A coin cell in a small toy needs a sprung connection from its upper, minus pole to the circuit board above it. Datum: the axis of a board screw, at the board's underside; x toward the cell.

- Board: 1 mm thick, with a 2 mm screw hole and a solder slot of 1.0 x 2.9 mm centred at x = -3.45.
- A 3.8 mm post stands under the screw; its height can follow the contact.
- Cell: centred at x = 10.8. Its flat pole is 21.5 mm across and lies 6.4 mm below the datum, or 6.8 mm with the lowest cell.
- Between them is a roof, from 4.6 to 5.8 mm below the datum, with an opening from x = 5.3 to 15.3, 5.7 mm wide.
- Force on the pole: 1.3 to 2.2 N over that range.
- The solder joint must not carry the spring load.
- The owner pushes cells in from below.
- 200,000 a year.

I stamp it from 0.2 mm spring steel, 4.5 mm wide, which clears the opening by 0.6 mm on each side. The foot lies flat under the board and has a 2 mm hole, so the screw clamps it on the post. Only a 2.4 mm tab goes up through the slot, 0.8 mm proud for solder, and it carries current alone.

From the foot the free leaf slopes down 40 degrees to a rounded knee at about x = 12.1, 7.8 mm below the datum. The highest cell lifts the knee 1.4 mm, and it then bears on the pole at about x = 12.8. The leaf's tip turns up again, so an incoming cell cannot catch it.

On that cell the leaf reaches 10.4 mm beyond the foot's bend, and it is about 12 mm long. Sprung 1.4 mm, it presses with 3 x 200,000 x 0.003 x 1.4 / (10.4² x 12) = 1.9 N. On the lowest cell 1.0 mm is left, and 1.4 N. The stress is 1.9 x 10.4 / 0.03 = 660 MPa, which spring steel takes.

The program draws the leaf free, as it is stamped. The bend between foot and leaf gives it its spring: at 32 degrees a leaf of this length has its knee only 6.4 mm below the datum, where it would not press on the highest cell at all, and would miss the lowest one by 0.4 mm. The 40 degrees put the free knee 1.4 mm lower.

The part in build123d (millimetres):

```python
"""Minus contact, drawn in its free shape; a 5 mm cell lifts its knee by 1.4 mm.

The origin is the tip of the solder tab, 3.8 mm behind the screw's axis and 1.8 mm above the board's underside; x points down and z toward the cell.
"""

import math
from build123d import *

DRAFT = 1
FLOOR_Z = 2
CELL_H = 5
DOOR_T = 2.6
CELL_Z = FLOOR_Z + DOOR_T


def polar(centre, radius, angle):
    return (centre[0] + radius * math.cos(math.radians(angle)), centre[1] + radius * math.sin(math.radians(angle)))


BOARD_Z = 16
BOARD_T = 1
BOARD_HOLE = 2
CONTACT_T, CONTACT_R, CONTACT_W = 0.2, 0.8, 4.5
TAB_W = 2.4
TAB_PROUD = 0.8
TAB_AHEAD = 3.8
MINUS_TURNS = (90, -32, 62)  # as a 5 mm cell holds the leaf, which sets its length
MINUS_FREE_TURNS = (90, -40, 62)  # as it is stamped


def peg(at, d, length, way=(0, 0, 1), draft=DRAFT):
    """A round boss or core pin, d across at its root."""
    plane = Plane(at, z_dir=way)
    if not draft:
        return Solid.make_cylinder(d / 2, length, plane)
    return Solid.make_cone(d / 2, d / 2 - length * math.tan(math.radians(draft)), length, plane)


def strip_side(legs, turns, t, radii):
    """Side view of a bent strip that starts along x: straight legs, with a bend of that inner radius between each two."""
    under, over, at, heading = [], [], (0, 0), 0
    for leg, turn, r in zip(legs, (*turns, 0), (*radii, 0)):
        end = polar(at, leg, heading)
        under.append(Edge.make_line(at, end))
        over.append(Edge.make_line(polar(at, t, heading + 90), polar(end, t, heading + 90)))
        if turn:
            side, reach = (90, r + t) if turn > 0 else (-90, r)
            centre = polar(end, reach, heading + side)
            for edges, radius in ((under, reach), (over, 2 * r + t - reach)):
                edges.append(Edge.make_three_point_arc(*(polar(centre, radius, heading - side + turn * k / 2) for k in range(3))))
            at, heading = polar(centre, reach, heading - side + turn), heading + turn
    ends = [Edge.make_line((0, 0), (0, t)), Edge.make_line(end, polar(end, t, heading + 90))]
    return Face(Wire.combine(under + over + ends)[0])


def contact_side(legs, turns):
    return strip_side(legs, turns, CONTACT_T, [CONTACT_R] * len(turns))


def knee(legs, turns):
    """Centre of a contact's last bend, which touches the cell: X is down from the tip of its solder tab, Y from there toward the cell."""
    return contact_side(legs, turns).edges().filter_by(GeomType.CIRCLE).sort_by(Axis.X)[-1].arc_center


TAB_TOP, TAB_LEG, KNEE_R = BOARD_Z + BOARD_T + TAB_PROUD, BOARD_T + TAB_PROUD - CONTACT_R, CONTACT_R + CONTACT_T
MINUS_LEGS, PLUS_LEGS = [TAB_LEG, 5.2, 10, 1.5], [TAB_LEG, 7, 7, 1.7]  # tab, foot, leaf and lead-in, which are then fitted to the cell
MINUS_LEGS[2] += (TAB_TOP - CELL_Z - CELL_H - KNEE_R - knee(MINUS_LEGS, MINUS_TURNS).X) / math.cos(math.radians(sum(MINUS_TURNS[:2])))
TAB_SHOULDER = 0.4  # along the foot
legs = MINUS_LEGS
turns = MINUS_FREE_TURNS

with BuildPart() as leaf:
    with BuildSketch(Plane.XZ):
        add(contact_side(legs, turns))
    extrude(amount=CONTACT_W / 2, both=True)
    with Locations(*[(0, side * (TAB_W / 2 + 1), 0) for side in (-1, 1)]):
        Box(2 * (TAB_LEG + KNEE_R + 0.1), 2, 2 * (KNEE_R + TAB_SHOULDER), mode=Mode.SUBTRACT)
    add(peg((TAB_LEG, 0, TAB_AHEAD), BOARD_HOLE, KNEE_R + 0.1, (1, 0, 0), 0), mode=Mode.SUBTRACT)

result = leaf.part
```
